Where a ground 15 mm shaft enters a vacuum valve and turns through 180°, a unit that can be changed from the air side must seal it. Taking the outer face of the body's boss as datum, the unit fits a 26 mm bore, must end before the lever's hub 12.5 mm inside, and is held by four M3 screws on a 33 mm circle; outside, a ring with a socket 41 mm wide and 3.5 mm deep sits over it, and through that ring the unit centres the housing of the shaft's bearings. It holds 1 bar inward or 0.6 bar outward, passes a helium leak test at 1e-8 mbar, takes bakes of the body at 150 °C and permits only vacuum grease, and the plan is for 300 a year.

Shaft seal and bearing housing must share one axis, so the sealing bore and both centring diameters are turned on one 304 part.

- **Shaft.** Two FKM rings of 2 mm cord sit in 18.4 mm grooves, 7.5 mm apart. The squeeze is 15%, light enough for a turning shaft. A third groove between them stores vacuum grease. The 15.3 mm bore stays 0.15 mm off the shaft, so only rubber touches it.
- **Boss.** The neck carries a static ring in a groove of 23 mm root diameter, squeezed 25%. At least 2.3 mm of metal remains between inner and outer grooves.
- **Length.** The neck is 10.5 mm long and ends 2 mm before the lever's hub. Its end is chamfered to enter the boss.
- **Flange.** It is 40.94 mm across and 3 mm thick, and fits the socket closely. Countersunk holes keep the screw heads below its face. They lie on the air side of the rings.

The model, in OpenSCAD:

```openscad
// Seal cartridge.

$fn = 96;

BODY_T = 48;
PANEL_T = 4;
HOUSING_Y = -38;
BEARING = [15, 28, 7];
SHAFT_D = BEARING[0];
BARRIER_T = 6;
BOSS_T = -HOUSING_Y - BODY_T / 2 - BARRIER_T;
NECK_D = 26;
NECK_L = BOSS_T + PANEL_T - 1.5;  // the neck ends flush with the boss's inner end, 1.5 short of the body panel's inner face
CARTRIDGE_D = 41;
CARTRIDGE_BORE = SHAFT_D + 0.3;
CARTRIDGE_T = 3;
CARTRIDGE_CIRCLE = 33;
SHAFT_RINGS_AT = [-7.5, 0];
SHAFT_GROOVE_D = 18.4;
GREASE_AT = (SHAFT_RINGS_AT[0] + SHAFT_RINGS_AT[1]) / 2;  // a third groove, between the rings, holds PFPE vacuum grease
NECK_RING = [23, 2];
NECK_RING_AT = -5.5;
GROOVE_W = 2.7;
RUN = 0.06;
NECK_CHAMFER = 0.5;
SCREW_D = 3.4;
SCREW_HEAD_D = 6.8;
eps = 0.01;

// Evenly spaced places that straddle the centre lines.
module ring_of(d, count) {
    for (i = [0 : count - 1])
        rotate([0, 0, 360 * (i + 0.5) / count])
            translate([d / 2, 0, 0])
                children();
}

// A groove in the half section, between two radii, centred on a level.
module groove(r0, r1, at) {
    translate([r0, at - GROOVE_W / 2])
        square([r1 - r0, GROOVE_W]);
}

module half_section() {
    bore_r = CARTRIDGE_BORE / 2;
    neck_r = (NECK_D - RUN) / 2;
    flange_r = (CARTRIDGE_D - RUN) / 2;

    difference() {
        polygon([
            [bore_r, -NECK_L],
            [neck_r - NECK_CHAMFER, -NECK_L],
            [neck_r, -NECK_L + NECK_CHAMFER],
            [neck_r, 0],
            [flange_r, 0],
            [flange_r, CARTRIDGE_T],
            [bore_r, CARTRIDGE_T]
        ]);
        for (at = concat(SHAFT_RINGS_AT, [GREASE_AT]))
            groove(bore_r - 1, SHAFT_GROOVE_D / 2, at);
        groove(NECK_RING[0] / 2, neck_r + 1, NECK_RING_AT);
    }
}

// A through hole with a 90 degree countersink, down from the flange's top face.
module countersunk_hole() {
    sink = (SCREW_HEAD_D - SCREW_D) / 2;

    translate([0, 0, -eps])
        cylinder(d = SCREW_D, h = CARTRIDGE_T + 2 * eps);
    translate([0, 0, CARTRIDGE_T - sink])
        cylinder(r1 = SCREW_D / 2, r2 = SCREW_HEAD_D / 2 + eps, h = sink + eps);
}

difference() {
    rotate_extrude()
        half_section();
    ring_of(CARTRIDGE_CIRCLE, 4)
        countersunk_hole();
}
```
